An exoskeleton's back plate leans the forward tipping of a carried load on the wearer's back. Its narrow stem needs stiffening from behind. Heights are from the middle of the waist frame, depths from the plate's rear face.

- The plate is 4.76 mm thick; its middle line runs from 38 mm below to 208 mm above.
- It has countersunk M5 holes on that line at −27, 27, 70, 125 and 182 mm.
- Two frame tubes end 10 mm to either side of the middle line.
- A bar 25.4 mm high, centred at height 0, crosses the gap between them; its rear face is 12.7 mm deep.
- Bending is 88 N m at the frame and falls toward the top.
- 20 a year, used outdoors.

Stiffness against bending comes from depth, so the rib stands on edge. It is cut by laser from 9.53 mm 6061-T6 plate, which passes between the tube ends with 5 mm to spare on each side. It is then tapped M5 on its edge for the plate's five screws.

A notch 13.2 mm deep and 29.4 mm high bridges the crossing bar with 0.5 mm behind it and 2 mm above and below. The rib runs on to 38 mm below the frame's middle, so that a screw holds it on both sides of the notch.

Its depth is 30 mm at the frame and tapers to 18 mm at the top, as the moment does. The notch leaves 16.8 mm. If the rib took the whole 88 N m there, 9.53 × 16.8² / 6 = 448 mm³ would give 196 MPa, still below the alloy's yield; in fact the plate shares it.

CAD program (CadQuery, mm):

```python
"""Back rib. Stands on edge behind the back plate's stem and bridges the rear bar. X is up, Y rearward."""

import math
import cadquery as cq

CHEEK = 9.53
TUBE_THIN = 15.875  # depth of the frame tubes; the bar lies in the middle of it
BAR_HIGH = 25.4
BAR_THICK = 9.525
BACK_TAIL = 38  # below the frame's middle
RIB_TOP = 194
RIB_DEPTHS = (30, 18)
RIB_SCREWS = (-27, 27, 70, 125, 182)
RIB_TAP = 14.5

(root, tip), half, notch = RIB_DEPTHS, BAR_HIGH / 2 + 2, (TUBE_THIN + BAR_THICK) / 2 + 0.5
bend = math.atan2(root - tip, RIB_TOP - BACK_TAIL)
reach = 50 * math.tan(bend / 2)  # from the bend's corner to the ends of its arc

rib = (
    cq.Workplane("XY")
    .moveTo(-BACK_TAIL, 0)
    .lineTo(-half, 0)
    .lineTo(-half, notch)
    .lineTo(half, notch)
    .lineTo(half, 0)
    .lineTo(RIB_TOP, 0)
    .lineTo(RIB_TOP, tip)
    .lineTo(BACK_TAIL + reach * math.cos(bend), root - reach * math.sin(bend))
    .tangentArcPoint((BACK_TAIL - reach, root), relative=False)
    .lineTo(-BACK_TAIL, root)
    .close()
    .extrude(CHEEK / 2, both=True)
)
rib = rib.edges("|Z and <Y").fillet(1)
for x, y, radius in ((-half, notch, 2), (half, notch, 2), (RIB_TOP, tip, 6), (-BACK_TAIL, root, 12)):
    rib = rib.edges("|Z").edges(cq.selectors.NearestToPointSelector((x, y, 0))).fillet(radius)

rib = (
    rib.copyWorkplane(cq.Workplane("XZ"))
    .pushPoints([(up, 0) for up in RIB_SCREWS])
    .hole(2 * 2.5, RIB_TAP)  # tapped M5
)

result = rib
```
